- Touches and holds the workpiece in a three-jaw gripper: steel collars of 15 to 19 mm, with 148 N from each side, or up to 595 N on a finger that meets the part alone. It wears and is replaced from above.
- Datum: top face of the riser below, at its outer end. That end is 30.7 mm from the gripper's axis when open, 26.8 mm when closed.
- The collar's lower edge is 3.5 mm up when gripped. The workpiece widens 7.5 mm up.
- Two M4 × 18 cap screws, 3.1 and 12.6 mm in, their heads up to 7.22 mm across and 4 mm high. The jaw's thread starts 10.2 mm below the datum.
- Two 2 mm dowels at 7.85 mm, ±2.2 mm, stand 3 mm up.
- On the axis, a sprung 45° cone has, when up, a radius of 6.9 mm at datum height. It narrows to a post of 5.9 mm radius.
- Cover slot to be passed in service: 8.2 mm wide.
- 1,200 a year.

Reach comes first: at 20.1 mm long, the nose stands 10.6 mm from the axis when open and 6.7 mm when closed. A 19 mm collar enters with about 1 mm all round, and a 15 mm collar is held before the stroke ends.

The height is 6.3 mm. That puts 2.8 mm of nose on the collar and stays below the wider workpiece. Without its 1.6 mm chamfer underneath, the closed nose would run 0.2 mm into the cone.

Repeated contact with steel calls for 42CrMo4, milled from bar already tempered to about 30 HRC, so nothing distorts afterwards. It is then blackened.

Counterbores of 7.3 × 4.1 mm sink the screw heads and leave 5.6 mm of screw in the jaw. In a width of 7.9 mm they leave side walls of only 0.3 mm. The outer one, 3.1 mm in, also breaks through the end face, where its screw head stands out by up to 0.5 mm. I accept both, because the width must pass the cover slot, the screws' places are given and the clamping force goes into the 2.2 mm floor. Reamed dowel holes make a new finger repeat its position.

The model, in build123d:

```python
"""Finger."""

from math import radians, tan
from build123d import *

DRILL_POINT = 140
M4_CLEAR = 4.3
EDGE = 0.3
FINGER_SCREWS = (-3.1, -12.6)
FINGER_DOWEL_X = -7.85
DOWEL_Y = 2.2
DOWEL_D = 2
DOWEL_DEPTH = 3.2
FINGER_W, CORNER = 7.9, 0.9
FINGER_L, FINGER_H, NOSE_CHAMFER = 20.1, 6.3, 1.6
COUNTERBORE_D = 7.3
COUNTERBORE_DEPTH = 4.1
FINGER_DOWELS = [(FINGER_DOWEL_X, DOWEL_Y), (FINGER_DOWEL_X, -DOWEL_Y)]


def point_length(d):
    return d / 2 / tan(radians(DRILL_POINT / 2))


def pilot(d, depth):
    """Diameter and depth of the drill before a reamer."""
    return round((d - 0.15) * 20) / 20, depth + 0.6


def turned(profile):
    """A solid of revolution about Z from (radius, z) corners."""
    with BuildPart() as part:
        with BuildSketch(Plane.XZ):
            Polygon(*profile, align=None)
        revolve(axis=Axis.Z)
    return part.part


def blind_hole(d, depth, drill, drill_depth, mouth):
    """A hole down from z = 0: chamfered mouth, finished diameter, then the drill and its point."""
    lead = [(mouth / 2, 0), (d / 2, (d - mouth) / 2)] if mouth > d else [(d / 2, 0)]
    step = [(d / 2, -depth), (drill / 2, -depth)] if drill < d else []
    return turned([(0, 0), *lead, *step, (drill / 2, -drill_depth), (0, -drill_depth - point_length(drill))])


def reamed_hole(d, depth, mouth):
    return blind_hole(d, depth, *pilot(d, depth), mouth)


def finger_outline(length):
    """Plan of riser and finger: square at the outer end, the inner corners clipped."""
    y = FINGER_W / 2
    return [(0, y), (0, -y), (CORNER - length, -y), (-length, CORNER - y), (-length, y - CORNER), (CORNER - length, y)]


with BuildPart() as finger:
    with BuildSketch():
        Polygon(*finger_outline(FINGER_L), align=None)
    extrude(amount=FINGER_H, dir=(0, 0, 1))
    # The underside of the nose clears the ejector's cone
    with BuildSketch(Plane.XZ):
        Polygon((-FINGER_L, 0), (NOSE_CHAMFER - FINGER_L, 0), (-FINGER_L, NOSE_CHAMFER), align=None)
    extrude(amount=FINGER_W, both=True, mode=Mode.SUBTRACT)
    with Locations(*[(x, 0, FINGER_H) for x in FINGER_SCREWS]):
        CounterBoreHole(M4_CLEAR / 2, COUNTERBORE_D / 2, COUNTERBORE_DEPTH)
    with Locations(*[Location((x, y, 0), (180, 0, 0)) for x, y in FINGER_DOWELS]):
        add(reamed_hole(DOWEL_D, DOWEL_DEPTH, DOWEL_D + EDGE), mode=Mode.SUBTRACT)

result = finger.part
```
